We need one floor for a small quadcopter's fuselage; it joins four arms below to a shell above. Measure x toward the tail from the rotors' centre, y from the centre line. The shell's footprint is 44 mm wide, from x = -86.5 to 95; the floor ends at 93.5, ahead of the tail's foot. M3 arm screws pass at (±60.2, ±16.2) and (±80, ±13.4) into the shell; at (±69.1, ±7.3) they end in the floor. Arm connectors, 5.2 x 11.5 mm, come up at (±70.4, ±16.2), turned 8° with the arms. Boards sit on a 30.5 mm M3 square centred at x = -37.5. A battery plug's two M3 posts stand at (-13, ±12.5). A load below hangs on M3 screws at (-28.5, ±8) and (-39.5, ±8). Two 2 mm dowels at (11.2, ±17.5) locate the shell, and 2.2 mm screws at (89.5, ±9) hold the tail. A 2.5 mm cable tie holds a lead underneath at x = 82.5. Each motor lifts 7.5 N at y = ±92.

A flat plate does all of this, so it is laser-cut from 2 mm aluminium 6061-T6. Each arm brings 7.5 x 78 = 585 N mm to the line of its two outer screws, 78 mm from the motor, over a root about 28 mm wide. Where the connector's slot and two screw holes take 18.9 mm out, that gives 6 x 585 / (9.1 x 2²) = 96 MPa, well below the alloy's yield of about 270.

Ten holes of 4.2 mm take self-clinching nuts and standoffs, so nobody holds a nut inside the shell. They are drilled, and the 1.98 mm dowel holes are reamed for a press fit. Other M3 screws get 3.4 mm clearance.

The connector slots are 5.8 x 12.1 mm, so a mated pair can pass. Two slots with a 2.4 mm bridge between them hold the cable tie. Two windows, 14 x 18 and 32 x 24 mm, save 5.5 g where no screw sits.

The part in build123d (millimetres):

```python
"""Floor plate."""

from build123d import *

SIDES = (-1, 1)
M3_CLEAR = 3.4
CLINCH_HOLE = 4.2
MOTOR_X, MOTOR_Y = 81, 92
ROTORS = [("front left", -1, -1, -1, 52), ("rear left", 1, -1, 1, 72), ("rear right", 1, 1, -1, 102), ("front right", -1, 1, 1, 20)]
ARM_SWEEP = 8
ROOT_OUTER, ROOT_SPREAD, ROOT_INNER = 78, 10, 85.5  # along the arm from the motor's axis; the spread is to each side
ROOT_HOLES = [(ROOT_OUTER, -ROOT_SPREAD), (ROOT_OUTER, ROOT_SPREAD), (ROOT_INNER, 0)]
PLUG_W = 11.5
PLUG_L = 5.2
PLUG_R = 1.5
PLUG_PLAY = 0.6
PLUG_AT = 76.5
HALF_W = 22
WALL = 2
FLOOR_T = 2
INNER_W = HALF_W - WALL
FLOOR_FRONT, FLOOR_REAR = -86.5, 93.5
FLOOR_WINDOWS, FLOOR_WINDOW_R = [(-54, 14, 18), (10, 32, 24)], 3  # x, length and width
BULKHEAD_POST = 5
DOWEL_D = 2
DOWEL_Y = INNER_W - BULKHEAD_POST / 2
DOWEL_GRIP = 0.02
TAIL_SCREW_X = 89.5
TAIL_SCREW_Y = 9
TAIL_SCREW_CLEAR = 2.4
STACK_X = -37.5
STACK_PITCH = 30.5
STACK_HOLES = [(sx * STACK_PITCH / 2, sy * STACK_PITCH / 2) for sx in SIDES for sy in SIDES]
XT60_X = -13
XT60_SCREWS = 25
LEAD_TIE_X = 82.5
LEAD_TIE_W = 2.5
LEAD_BRIDGE, LEAD_TIE_SLOT = 2.4, (2.5, LEAD_TIE_W + 1)  # the floor between the tie's two slots
TIE_X = 11.2
PIVOT_LEAF_HOLES = [(-x, y) for x in (13.5, 24.5) for y in (-8, 8)]
PIVOT_X = -15
WOOD_HOLES = [(PIVOT_X + x, y) for x, y in PIVOT_LEAF_HOLES]
ARM_PLACES = [Location((sx * MOTOR_X, sy * MOTOR_Y, 0), -sy * (90 + sx * ARM_SWEEP)) for _, sx, sy, _, _ in ROTORS]
ROOT_SCREWS = [(arm * Pos(x, y)).position for arm in ARM_PLACES for x, y in ROOT_HOLES]
BOSSES, ROOT_NUTS = [p for k, p in enumerate(ROOT_SCREWS) if k % 3 < 2], ROOT_SCREWS[2::3]
CLINCH_NUTS = [(p.X, p.Y) for p in ROOT_NUTS] + WOOD_HOLES
STANDOFFS = [(XT60_X, side * XT60_SCREWS / 2) for side in SIDES]
DOWELS = [(TIE_X, side * DOWEL_Y) for side in SIDES]


def floor_outline():
    """With its windows and clearance holes."""
    with BuildSketch() as outline:
        with Locations(((FLOOR_FRONT + FLOOR_REAR) / 2, 0)):
            RectangleRounded(FLOOR_REAR - FLOOR_FRONT, 2 * HALF_W, 1)
        with Locations(*BOSSES, *[(STACK_X + x, y) for x, y in STACK_HOLES]):
            Circle(M3_CLEAR / 2, mode=Mode.SUBTRACT)
        with Locations(*[(TAIL_SCREW_X, side * TAIL_SCREW_Y) for side in SIDES]):
            Circle(TAIL_SCREW_CLEAR / 2, mode=Mode.SUBTRACT)
        with Locations(*[arm * Pos(PLUG_AT, 0) for arm in ARM_PLACES]):  # a mated plug and socket pass through
            RectangleRounded(PLUG_L + PLUG_PLAY, PLUG_W + PLUG_PLAY, PLUG_R, mode=Mode.SUBTRACT)
        for x, length, width in FLOOR_WINDOWS:
            with Locations((x, 0)):
                RectangleRounded(length, width, FLOOR_WINDOW_R, mode=Mode.SUBTRACT)
        with Locations((LEAD_TIE_X, 0)), GridLocations(LEAD_BRIDGE + LEAD_TIE_SLOT[0], 0, 2, 1):
            RectangleRounded(*LEAD_TIE_SLOT, 0.4, mode=Mode.SUBTRACT)
    return outline.sketch


with BuildPart() as plate:
    extrude(floor_outline(), amount=FLOOR_T)
    with Locations(*CLINCH_NUTS, *STANDOFFS):
        Hole(CLINCH_HOLE / 2)
    with Locations(*DOWELS):
        Hole((DOWEL_D - DOWEL_GRIP) / 2)

result = plate.part
```
